A spring must draw together the two plates of a vacuum gate valve whenever the balls between them allow it. Origin: centre of its seat on one plate; x in the opening direction, heights toward the other plate, the gate.

- Seat: 18 mm round pad, two M3 threads 10 mm apart across x.
- Gate studs at x = ±44: 9 mm heads, then a 6 mm collar 2 mm long and a 4 mm neck 1.5 mm long. The heads' bearing faces lie at height -1.3 with the plates spread, -4.3 at rest.
- The gate goes on last. Its studs arrive 10 mm toward negative x, then slide home while a tool props the spring; they must then stay locked.
- Room: a 20 mm wide slot along x, closed at x = 51, with a 55 mm hole whose centre moves from x = -4 to 6.
- Force: above the 18 N of gas load at opening.
- 40,000 cycles, dry vacuum, 200 °C; 1,000 a year.

A flat leaf fits the slot and needs no lubricant. It is laser-cut from 0.8 mm spring-hard 301 and bent at two lines, with 5 mm inside radii. Its shape here is the held one, arms sloping 2° with the plates spread; free, they slope 11°. I estimate 47 N at rest and 85 N spread, still to be tested, against the 18 N needed.

The leaf is 98 mm long and 18 mm wide, 1 mm clear of each side of the slot. Its middle widens to 36 mm, because the bending is greatest near the seat and two screw holes weaken it.

One end is a fork and the other a keyhole with a 9.6 mm entry, so both studs slide in together. The 4.3 mm slots pass only the necks. Released, the leaf drops its 6.6 mm eyes over the collars, which cannot go back.

Stress peaks beside the keyhole, where 8.9 mm of width is left: 42.5 N × 16 mm / (8.9 × 0.8² / 6) = 720 MPa, which spring-hard 301 bears.

CAD program (CadQuery, mm):

```python
"""Leaf spring."""

from math import cos, radians, sin, tan
import cadquery as cq

CLEAR = {2: 2.4, 3: 3.4, 4: 4.5, 6: 6.6, 8: 9}
BALL = 7
LIFT = 1.5
POCKET_DEPTH = 1.8
PACK_Y = BALL + LIFT - POCKET_DEPTH  # inner face of each plate when locked
PAD_PITCH = 10
LEAF_L = 98
LEAF_W = 18
LEAF_T = 0.8
LEAF_ROOT = 10
LEAF_R = 5
LEAF_SIT = 2
BELLY_W, BELLY_X = 36, (4, 20)  # the leaf's wide middle
STUD_X = 44
STUD_D = 6
STUD_HEAD = 9
STUD_NECK = 4
SLIDE_ON = 10


def leaf_outline():
    """A fork at one end and a keyhole at the other take the gate's studs, whose collars then lock in round eyes."""
    half = [
        (LEAF_L / 2, LEAF_W / 2),
        (BELLY_X[1], LEAF_W / 2),
        (BELLY_X[0], BELLY_W / 2),
        (-BELLY_X[0], BELLY_W / 2),
        (-BELLY_X[1], LEAF_W / 2),
        (-LEAF_L / 2, LEAF_W / 2),
    ]
    return (
        cq.Workplane("XY")
        .polyline([(side * x, side * y) for side in (1, -1) for x, y in half])
        .close()
        .extrude(PACK_Y, both=True)
        .edges("|Z")
        .fillet(3)
        .pushPoints([(-STUD_X, 0), (STUD_X, 0)])
        .circle(STUD_D / 2 + 0.3)
        .extrude(PACK_Y, combine="cut", both=True)
        .pushPoints([(-STUD_X - SLIDE_ON / 2, 0), (STUD_X - SLIDE_ON / 2, 0)])
        .rect(SLIDE_ON, STUD_NECK + 0.3)
        .extrude(PACK_Y, combine="cut", both=True)
        .pushPoints([(STUD_X - SLIDE_ON, 0)])
        .circle(STUD_HEAD / 2 + 0.3)
        .extrude(PACK_Y, combine="cut", both=True)
        .pushPoints([(0, -PAD_PITCH / 2), (0, PAD_PITCH / 2)])
        .circle(CLEAR[3] / 2)
        .extrude(PACK_Y, combine="cut", both=True)
    )


def bend(height):
    """Ends of the bend's arc at the root: on the flat, then on the slope."""
    reach = (LEAF_R + height) * tan(radians(LEAF_SIT / 2))
    flat = (LEAF_ROOT - reach, height)
    slope = (LEAF_ROOT + reach * cos(radians(LEAF_SIT)), height - reach * sin(radians(LEAF_SIT)))
    return flat, slope


tip = LEAF_L / 2 + 1
drop = (tip - LEAF_ROOT) * tan(radians(LEAF_SIT))
(flat_x, flat_z), (slope_x, slope_z) = bend(0)
(top_flat_x, top_flat_z), (top_slope_x, top_slope_z) = bend(LEAF_T)

result = (
    cq.Workplane("XZ")
    .moveTo(-tip, -drop)
    .lineTo(-slope_x, slope_z)
    .tangentArcPoint((-flat_x, flat_z), relative=False)
    .lineTo(flat_x, flat_z)
    .tangentArcPoint((slope_x, slope_z), relative=False)
    .lineTo(tip, -drop)
    .lineTo(tip, LEAF_T - drop)
    .lineTo(top_slope_x, top_slope_z)
    .tangentArcPoint((top_flat_x, top_flat_z), relative=False)
    .lineTo(-top_flat_x, top_flat_z)
    .tangentArcPoint((-top_slope_x, top_slope_z), relative=False)
    .lineTo(-tip, LEAF_T - drop)
    .close()
    .extrude(BELLY_W, both=True)
    .intersect(leaf_outline())
)
```
